Inside a travel drive, the motor shaft has to turn a sun gear's shaft that stands end to end with it. The sun gear must be free to shift sideways a little, to centre itself between its planets.

- Both shafts have the same external spline: module 1, 16 teeth, 18.6 mm over the tips, 19 mm long. The splines' ends face each other 2 mm apart.
- Behind each spline is a 14 mm neck. The motor shaft widens in a cone that begins 11 mm behind its spline; the sun shaft has a shoulder 13 mm behind its own.
- All this turns in a fixed passage of 25 mm bore.
- Torque: 94 N m, both ways, at up to 1,500 rpm.
- Splash of gear oil. No room for screws or clips.
- The sun shaft is pulled out endwise for service.
- 200 a year.

A plain sleeve with one internal spline right through joins both shafts, and it can be broached in one pass. The male teeth have 0.08 mm of play in it, which lets the sun shaft tilt and find its centre.

The passage allows 24 mm outside, with 0.5 mm of clearance. The spline's roots lie at 18.9 mm, so the wall is 2.5 mm. In torsion that is 94,000 / 1,670 mm³ = 56 MPa. Quenched and tempered 42CrMo4 carries it easily and can be broached as supplied, with no distortion from hardening afterwards. The flanks bear about 20 MPa.

The sleeve is 63 mm long and reaches 11.5 mm past each spline. The motor shaft's cone and the sun shaft's shoulder therefore keep it in place without a clip. However it floats between them, both splines stay engaged over their full length. The ends are chamfered 0.5 mm.

The model, in CadQuery:

```python
"""Coupling."""

import math
import cadquery as cq

LEAD = 1  # lead-in chamfers
SHIFT = 0.3
SPLINE_MODULE = 1
SPLINE_TEETH = 16
SPLINE_L = 19
SPLINE_NECK_L = 13
COUPLING_GAP = 1.5
COUPLING_D = 24
COUPLING_L = 2 * (SPLINE_L + SPLINE_NECK_L + 1 - COUPLING_GAP)


def polar(r, angle):
    return r * math.cos(math.radians(angle)), r * math.sin(math.radians(angle))


def gear_outline(module, teeth, shift, thinner, addendum=1, dedendum=1.25):
    """Involute teeth of 20 degrees, the first on +X."""
    pressure, pitch_r = math.radians(20), module * teeth / 2
    base_r, tip_r, root_r = pitch_r * math.cos(pressure), pitch_r + module * (addendum + shift), pitch_r - module * (dedendum - shift)

    def half(r):
        a = math.acos(min(base_r / r, 1))
        width = module * (math.pi / 2 + 2 * shift * math.tan(pressure)) - thinner
        return math.degrees(width / (2 * pitch_r) + math.tan(pressure) - pressure - math.tan(a) + a)

    low = max(base_r, root_r)
    radii = [low + (tip_r - low) * f for f in (0, 0.12, 0.35, 0.65, 1)]
    outline = cq.Workplane("XY").moveTo(*polar(root_r, -half(low)))
    for k in range(teeth):
        at, after = 360 * k / teeth, 360 * (k + 1) / teeth
        if low > root_r:
            outline = outline.lineTo(*polar(low, at - half(low)))
        outline = (
            outline
            .spline([polar(r, at - half(r)) for r in radii[1:]], includeCurrent=True)
            .threePointArc(polar(tip_r, at), polar(tip_r, at + half(tip_r)))
            .spline([polar(r, at + half(r)) for r in radii[-2::-1]], includeCurrent=True)
        )
        if low > root_r:
            outline = outline.lineTo(*polar(root_r, at + half(low)))
        outline = outline.threePointArc(polar(root_r, (at + after) / 2), polar(root_r, after - half(low)))
    return outline.close()


def coupling_outline(teeth=SPLINE_TEETH):
    return gear_outline(SPLINE_MODULE, teeth, SHIFT, 0, 1.15, 0.9)


coupling = (
    cq.Workplane("XY")
    .circle(COUPLING_D / 2)
    .extrude(COUPLING_L)
    .edges("%CIRCLE")
    .chamfer(LEAD / 2)
    .cut(coupling_outline().extrude(COUPLING_L))
)

result = coupling
```
